This part joins a 95 mm² stranded copper conductor, 12.6 to 14 mm across, to a flat bar. The datum is the stud's centre on the bar's face.

- Stud: M12, hole 13 mm, under a plain washer 24 mm across. A conical washer 29 mm across lies on top, or alone if that is forgotten.
- Bar: 30 mm wide, not to be overhung at the sides. It continues under the cable, so nothing may go below its face.
- Room: 15 mm behind the datum, 75 mm toward the cable.
- Cable end: crimped in dies for a 19 mm round with a 15 mm bore; two bites 12 mm wide, 3 mm apart.
- Current: 250 A continuous.
- Pull: 5,700 N along the cable. Bending is allowed, tearing is not.
- Surroundings: damp, down to -40 °C; drips must stay out of the strands.
- Mass: 85 g at most.
- Quantity: 200,000 a year.

The crimp dies and bore leave a 2 mm ring of 107 mm². In soft copper ETP that carries 250 A at 2.3 A/mm², less than the conductor's 2.6. Seamless tube supplies this ring, so I press one end shut.

The flat is two walls, 4 mm thick, and spreads to 28.7 mm, inside the bar's 30. Only the top wall comes down, which keeps the underside level. It falls over 22.8 mm, so its path grows by 20%, within what annealed copper stretches. The closed end stops the conductor and sheds drips.

The crease lies 16 mm from the stud. After its 3 mm radius, 15.1 mm is flat, so a centred conical washer clears it. The barrel is round outside for 27.4 mm; two bites need 27. A 1 mm bevel gathers the strands.

Under full pull the palm bends, so the crease is rounded and its wall uncut. Tumbling breaks edges; tin-bismuth plating resists damp and cold.

CAD program (CadQuery, mm):

```python
"""Lug. The origin is on the bar's face under the middle of the barrel's mouth; X runs to the tip, Z away from the bar. The brief's datum, the stud's centre, is at X = 68."""

import math
import cadquery as cq

LENGTH = 81
TUBE_D = 19  # fills the crimp die of this size
WALL = 2
BORE_D = TUBE_D - 2 * WALL  # GOST 7386-80 bore for a stranded 95 mm2 conductor
AXIS_Z = TUBE_D / 2  # the contact face is level with the bottom of the barrel
ENTRY_BEVEL = 1
MOUTH_BREAK = 0.3
PALM_T = 2 * WALL
PALM_W = math.pi * (TUBE_D - WALL) / 2 + WALL
FOLD_R = 0.7
SEAM = 0.04  # the two layers touch; drawn as a hairline
CROP = 0.5  # cut off the pressed end
TIP_R = 32
TIP_CENTRE = LENGTH - TIP_R
HOLE_D = 13  # M12 stud, ISO 273 fine
HOLE_X = LENGTH - 13
PALM_X = HOLE_X - 16  # a DIN 6796 conical washer, 29 across, lies clear of the crease
ROLL_OVER = 0.6  # where the punch enters the hole
EDGE_R = 0.3  # tumbled
RAMP_L = 1.2 * TUBE_D
RAMP_ANGLE = math.atan(BORE_D / RAMP_L)
BARREL_L = PALM_X - RAMP_L  # takes two 12 mm crimps, 3 apart
SHOULDER_R = 5
CREASE_R = 3
SPREAD = 2  # degrees of the round that spread into each flat of the ramp
POCKET_X = PALM_X - 0.5  # the walls meet here and close the bore


def flattened(d, x, width, height, r):
    """A round of diameter d that spreads, from the barrel's end to x, into a flat with corners r."""
    def section(at, share):
        """The outline at x = at, that share of the way from round to flat."""
        def between(a, b):
            return a + share * (b - a)
        outline = (
            cq.Workplane("YZ", origin=(at, 0, between(AXIS_Z, WALL)))
            .rect(between(d, width), between(d, height))
            .val()
        )
        face = cq.Face.makeFromWires(outline)
        return face.fillet2D(between(d / 2, r), face.Vertices()).outerWire()

    run = x - BARREL_L
    shoulder, crease = (radius * math.tan(RAMP_ANGLE / 2) for radius in (SHOULDER_R, CREASE_R))
    barrel_end = cq.Plane.named("YZ", (BARREL_L - shoulder, 0, AXIS_Z))
    marks = [side + way * SPREAD / 2 for side in range(0, 360, 90) for way in (-1, 1)]
    round_end = cq.Wire.assembleEdges([
        cq.Edge.makeCircle(d / 2, cq.Vector(0, 0, 0), cq.Vector(0, 0, 1), a, b)
        for a, b in zip(marks, marks[1:] + marks[:1])
    ]).moved(barrel_end.location)
    ramp_top, ramp_foot = section(BARREL_L + shoulder, shoulder / run), section(x - crease, 1 - crease / run)
    flat_end = section(x + crease, 1)
    # Barrel, shoulder, ramp, crease, palm
    return (
        cq.Workplane(obj=cq.Solid.extrudeLinear(round_end, [], cq.Vector(shoulder - BARREL_L, 0, 0)))
        .union(cq.Solid.makeLoft([round_end, section(BARREL_L, shoulder / run / 4), ramp_top]))
        .union(cq.Solid.makeLoft([ramp_top, ramp_foot], True))
        .union(cq.Solid.makeLoft([ramp_foot, section(x, 1 - crease / run / 4), flat_end]))
        .union(cq.Solid.extrudeLinear(flat_end, [], cq.Vector(LENGTH + CROP - x - crease, 0, 0)))
    )


lug = flattened(TUBE_D, PALM_X, PALM_W, PALM_T, FOLD_R)

# Cropped tip
corner_x = TIP_CENTRE + math.sqrt(TIP_R**2 - (TIP_R / 2) ** 2)
crop = (
    cq.Workplane("XY")
    .moveTo(corner_x, -TIP_R / 2)
    .threePointArc((LENGTH, 0), (corner_x, TIP_R / 2))
    .lineTo(LENGTH + TIP_R / 2, TIP_R / 2)
    .lineTo(LENGTH + TIP_R / 2, -TIP_R / 2)
    .close()
    .extrude(PALM_T)
)
lug = lug.cut(crop).faces(">X").edges().fillet(EDGE_R)

# Pierced bolt hole
lug = (
    lug.cut(cq.Workplane("XY").center(HOLE_X, 0).circle(HOLE_D / 2).extrude(PALM_T))
    .edges(cq.selectors.NearestToPointSelector((HOLE_X, 0, PALM_T)))
    .fillet(ROLL_OVER)
    .edges(cq.selectors.NearestToPointSelector((HOLE_X, 0, 0)))
    .fillet(EDGE_R)
)

# Bore, pocket and seam
lug = lug.cut(flattened(BORE_D, POCKET_X, PALM_W - 2 * WALL, SEAM, SEAM / 4))

# Mouth
lug = lug.faces("<X").edges(cq.selectors.RadiusNthSelector(0)).chamfer(ENTRY_BEVEL)
lug = lug.faces("<X").edges(cq.selectors.RadiusNthSelector(-1)).chamfer(MOUTH_BREAK)

result = lug
```
